The shoulder of a desktop robot arm turns on two 608 ball bearings on a fixed 8 mm rod. Locknuts at the rod's ends clamp the stack, and something has to keep the two inner rings apart.

- Datum: the middle of the rod. The inner faces of the bearings lie 32.5 mm to each side.
- The inner rings measure 8 mm inside and 12.5 mm outside. The turning outer rings and shields must not be touched.
- The arm's hub turns round this piece with a bore of 12.6 mm.
- It carries the full clamping force of the nuts and doesn't turn.
- The rod is pushed through last, by hand.
- Dry indoor use; 40 a year.

Without a spacer the nuts would press the inner rings toward each other and load the balls sideways. A plain tube 65 mm long passes the force from ring to ring instead.

The outside is 12 mm, which stays within the 12.5 mm ring and leaves 0.3 mm all round in the turning hub. The bore is 8.2 mm, so the rod slides through without a fitted length.

Those diameters leave 60 mm² of section, so each kilonewton of clamping adds only 17 MPa. Aluminium 6061-T6 carries that easily, and a printed tube would creep and let the nuts go slack.

It is turned from bright bar. The length and the squareness of the two ends matter most. The hub's end faces hold the outer rings 65 mm apart, so a tube that is too short would let the nuts load the balls after all, and a skew end would tilt its ring. The outer edges have a 0.3 mm chamfer.

CAD program (CadQuery, mm):

```python
"""Pivot tube. Stands between the inner rings of the shoulder bearings.

z runs along the rod; the origin lies at one end of the tube, 32.5 mm from the rod's middle.
"""

import cadquery as cq

EDGE = 0.3
SLEEVE_D = 12
SLEEVE_BORE = 8.2
ARM_W = 65

length = ARM_W

result = (
    cq.Workplane("XY")
    .circle(SLEEVE_D / 2)
    .extrude(length)
    .edges("%CIRCLE")
    .chamfer(EDGE)
    .faces(">Z")
    .workplane()
    .hole(SLEEVE_BORE)
)
```
